- Front half of the round casing at the foot of a floor robot. Cables roll in a loop inside it, and fitters take this half off to reach a grease plug.
- Heights are from the floor, radii from the robot's vertical axis.
- Below: a turned seat of radius 363.1 on the iron base, from 111 to 132 high, with a ledge 2.5 wide at 111. It has four M6 threads at 121 high, at ±30° and ±80° from the front.
- Above: the underside of the turning column, at 500. It must never touch.
- Inside: a polyamide lining 8 thick is glued in, from 134 high upward. The cables press on it lightly. Some carry 400 V, so the casing must be earthed to the iron base: a serrated washer, 11 across, lies under the head of each screw.
- Behind: a rear half on the same seat. The two must go on separately.
- Weld spatter, dust, oil mist.
- 2,000 a year; no press tools for large sheet.

The casing is a plain half cylinder, so flat sheet can be laser-cut with its holes and rolled, with no press tool. I use DC01, 1.9 mm thick, painted. It carries only the lining and the push of the cables, and the curve stiffens the free upper edge.

The inner radius is the seat's 363.1, which makes the outside 365. The lower edge stands on the ledge at 111, so the screws only hold the shell inward. The upper edge ends at 496, 4 mm under the turning column.

The shell spans 179.6° instead of 180°. With a rear half of the same angle, each joint has a gap of about 2.5 mm, and either half goes on or comes off alone. Four holes of 6.6 mm take the M6 screws, 10 mm above the lower edge. Before painting, a spot of 13 mm round each hole is masked on the outside, so that washer and screw earth the shell on bare steel.

The part in CadQuery (millimetres):

```python
"""Front drum."""

from math import cos, radians, sin
import cadquery as cq

CLEARANCE = {3: 3.4, 4: 4.5, 5: 5.5, 6: 6.6, 8: 9, 10: 11, 12: 13.5, 16: 17.5}


def radial(r, angle, z):
    """A place on a drum about z, looking outward."""
    c, s = cos(radians(angle)), sin(radians(angle))
    return cq.Plane(origin=(r * c, r * s, z), xDir=(-s, c, 0), normal=(c, s, 0))


DRUM_R, DRUM_T, DRUM_Z0, DRUM_Z1, DRUM_ANGLE = 365, 1.9, 111, 496, 179.6
DRUM_SCREW_Z = 121
DRUM_SCREW_ANGLES = (-80, -30, 30, 80)

half = (
    cq.Workplane("XZ")
    .moveTo(DRUM_R - DRUM_T, DRUM_Z0)
    .lineTo(DRUM_R, DRUM_Z0)
    .lineTo(DRUM_R, DRUM_Z1)
    .lineTo(DRUM_R - DRUM_T, DRUM_Z1)
    .close()
    .revolve(DRUM_ANGLE, (0, 0, 0), (0, 1, 0))
    .rotate((0, 0, 0), (0, 0, 1), -DRUM_ANGLE / 2)
)

for angle in DRUM_SCREW_ANGLES:
    half = half.cut(
        cq.Workplane(radial(DRUM_R, angle, DRUM_SCREW_Z))
        .workplane(offset=1)
        .circle(CLEARANCE[6] / 2)
        .extrude(-(DRUM_T + 2))
    )

result = half
```
